The forearm of a welding robot ends in a flat face, 138 mm across, with a 100 mm bore 7 deep, eight M6 threads on a 122 mm circle and a 5 mm locating pin on the same circle. This part carries the wrist's roll reducer ahead of it; we need 400 a year. Measured from that face, the reducer's fixed flange is 90 mm across, with its front at 54 mm and eight holes for M4 on an 81 mm circle. Its output, 70 mm across, turns inside and needs a 70 x 85 x 8 mm lip seal. A hub of 107 mm turns from 77 mm onward and carries a zeroing probe at a radius of 48.5 mm, which must find a mark here. The load is about 50 N m of bending and 74 of torsion. The reducer's bearing and the seal have to be greased from outside.

The seats for the forearm, reducer and seal must share one axis, so this is a plain sleeve: cast in A356 and turned all over. A 100 mm spigot, 5 mm long, centres it on the forearm. The 138 mm flange is 20 thick, with eight 6.6 mm holes and a reamed one for the pin.

Ahead of the flange the barrel drops to 111 mm. That leaves just enough room for the M6 heads, and a 10.5 mm wall round the 90 mm bore. The reducer slides in from the rear against a shoulder at 54 mm, which has its eight M4 threads. The shoulder also backs the seal, pressed into an 85 mm seat at the front.

The barrel stops at 76 mm, 1 mm short of the hub, and a V-notch in its end face is the zero mark. Two M10 x 1 ports, a quarter turn apart, open behind the seal: grease goes in at one and out at the other.

The part in build123d (millimetres):

```python
"""Wrist housing."""

import math
from collections import namedtuple
from types import SimpleNamespace as Sizes
from build123d import *

LEAD_IN = 0.5
Cut = namedtuple("Cut", "at shape high lead chamfer", defaults=(0, LEAD_IN))
Holes = namedtuple("Holes", "at spots d depth kind sink pitch", defaults=("drill", None, None))
Notch = namedtuple("Notch", "at depth length", defaults=(2, 4))
PITCH = {3: 0.5, 4: 0.7, 5: 0.8, 6: 1, 8: 1.25, 10: 1.5, 12: 1.75, 16: 2}
TAP_DRILL = {3: 2.5, 4: 3.3, 5: 4.2, 6: 5, 8: 6.8, 10: 8.5, 12: 10.2, 16: 14}
DRILL_POINT = 140
FIT = 0.02
MIDDLE = [(0, 0)]
X, Y, Z = Vector(1, 0, 0), Vector(0, 1, 0), Vector(0, 0, 1)


def polar(radius, angle, centre=(0, 0)):
    return centre[0] + radius * math.cos(math.radians(angle)), centre[1] + radius * math.sin(math.radians(angle))


def ring(diameter, count, first=0):
    return [polar(diameter / 2, first + 360 * k / count) for k in range(count)]


def facing(way, x=0, y=0, z=0, along=None):
    return Plane((x, y, z), x_dir=along or (Y if abs(way.X) > 0.9 else X), z_dir=way)


def oil_hole(at, depth):
    return [Cut(at, 17, 4), Holes(at, MIDDLE, 10, depth, "tap", pitch=1)]


WRIST_FACE = facing(X, 398)
WRIST_BOLTS, WRIST_PIN = ring(122, 8, 22.5), Holes(WRIST_FACE, [(0, 61)], 5, 10, "ream")
FORK_CIRCLE = 97
HOLLOW_GEAR = Sizes(output=70, flange=90, flange_z=(26, 42), back=60, bore=21, bolts=ring(81, 8, 22.5), output_bolts=ring(60, 8, 22.5))  # the roll reducer, measured back from its output face
WRIST_HOUSING = [(45, -5, 0.5), (50 - FIT, -5, 0.5), (50 - FIT, 0), (69, 0, 1), (69, 20, -3), (55.5, 20), (55.5, 76, -2),
                 (42.5, 76, 0.5), (42.5, 68), (36, 68), (36, 54), (45, 54)]
HOUSING_FRONT = [Holes(facing(Z, z=20), WRIST_BOLTS, 6.6, 20), Holes(facing(Z, z=20), WRIST_PIN.spots, WRIST_PIN.d, 20, "ream")]
A4_NOTCH = Notch(facing(Z, 0, -FORK_CIRCLE / 2, 76, along=Y))
HOUSING_REAR = [Holes(facing(-Z, z=54), HOLLOW_GEAR.bolts, 4, 10.5, "tap")]
HOUSING_PLUGS = [facing(X, 54, 0, 60), facing(-Y, 0, -54, 60)]  # grease in and out, for the roll reducer's bearing and seal; the strain wave gears are greased for life
HOUSING_SIDES = [oil_hole(at, 19) for at in HOUSING_PLUGS]


def spans(outline, chamfered=False):
    """Each corner of a closed outline as (entry, exit, arc centre or None, turns left)."""
    out = []
    for before, (u, v, *size), after in zip([outline[-1], *outline[:-1]], outline, [*outline[1:], outline[0]]):
        here = Vector(u, v)
        a, b = (Vector(*before[:2]) - here).normalized(), (Vector(*after[:2]) - here).normalized()
        half, left, size = math.radians(a.get_angle(b)) / 2, a.cross(b).Z < 0, size[0] if size else 0
        if not size or chamfered and size > 0:
            out.append((here + a * size, here + b * size, None, left))
        else:
            back = abs(size) / math.tan(half)
            out.append((here + a * back, here + b * back, here + (a + b).normalized() * (abs(size) / math.sin(half)), left))
    return out


def drawn(shape, at=Plane.XY, chamfered=False):
    """The sketch of a diameter or an outline."""
    with BuildSketch(at) as sketch:
        if isinstance(shape, list):
            corners = spans(shape, chamfered)
            with BuildLine():
                for (a, b, centre, _), following in zip(corners, [*corners[1:], corners[0]]):
                    if centre is not None:
                        ThreePointArc(a, centre + ((a + b) / 2 - centre).normalized() * (a - centre).length, b)
                    elif (b - a).length > 1e-6:
                        Line(a, b)
                    if (following[0] - b).length > 1e-6:
                        Line(b, following[0])
            make_face()
        else:
            Circle(shape / 2)
    return sketch.sketch


def prism(shape, at, height, mode=Mode.ADD):
    return extrude(drawn(shape, at), height, dir=at.z_dir, mode=mode)


def turned(profile, at=Plane.XY, mode=Mode.ADD, cast=False):
    """Revolves a profile about the plane's normal. On cast profiles, and where it is negative, the third size is a radius."""
    return revolve(drawn(profile, Plane(at.origin, x_dir=at.x_dir, z_dir=-at.y_dir), not cast), Axis(at.origin, at.z_dir), mode=mode)


def hole_profile(h):
    r = h.d / 2
    mouth = [(0, 0), (h.sink[0] / 2, 0), (h.sink[0] / 2, -h.sink[1]), (r, -h.sink[1])] if h.sink else [(0, 0), (r, 0)]
    if h.kind == "drill":
        return [*mouth, (r, -h.depth), (0, -h.depth)]
    core, deep = pilot_hole(h)
    return [*mouth, (r, -h.depth), (core / 2, -h.depth), (core / 2, -deep), (0, -deep - drill_tip(core))]


def pilot_hole(h):
    """Diameter and depth of the drill that goes before a tap or reamer."""
    return (h.d - h.pitch if h.pitch else TAP_DRILL[h.d], h.depth + 2 * PITCH[h.d]) if h.kind == "tap" else (h.d - 0.2, h.depth + 1)


def drill_tip(d):
    return d / 2 / math.tan(math.radians(DRILL_POINT / 2))


def notch_room(n):
    with BuildPart() as part:
        prism([(-n.depth, 0), (0, -n.depth), (n.depth, 0)], facing(X, -n.length / 2), n.length)
        for hand in (1, -1):
            turned([(0, -n.depth), (n.depth, 0), (0, 0)], facing(Z, hand * n.length / 2, along=X * -hand))
    return part.part


def machine(features):
    """Mills and then drills the piece that is being built."""
    cuts, holes = [], []
    for f in features:
        if isinstance(f, Holes):
            tool = turned(hole_profile(f), mode=Mode.PRIVATE)
            holes += [f.at.location * Pos(*spot) * tool for spot in f.spots]
        elif isinstance(f, Notch):
            holes.append(f.at.location * notch_room(f))
        elif f.lead:
            r = f.shape / 2
            cuts.append(turned([(0, 0), (r, 0), (r, f.lead - f.chamfer), (r + f.chamfer, f.lead), (0, f.lead)], f.at, Mode.PRIVATE))
        else:
            cuts.append(prism(f.shape, f.at, f.high, Mode.PRIVATE))
    for tools in (cuts, holes):
        if tools:
            add(tools, mode=Mode.SUBTRACT)


with BuildPart() as part:
    turned(WRIST_HOUSING)
    machine(HOUSING_FRONT + HOUSING_REAR + HOUSING_SIDES[0] + HOUSING_SIDES[1] + [A4_NOTCH])

result = part.part
```
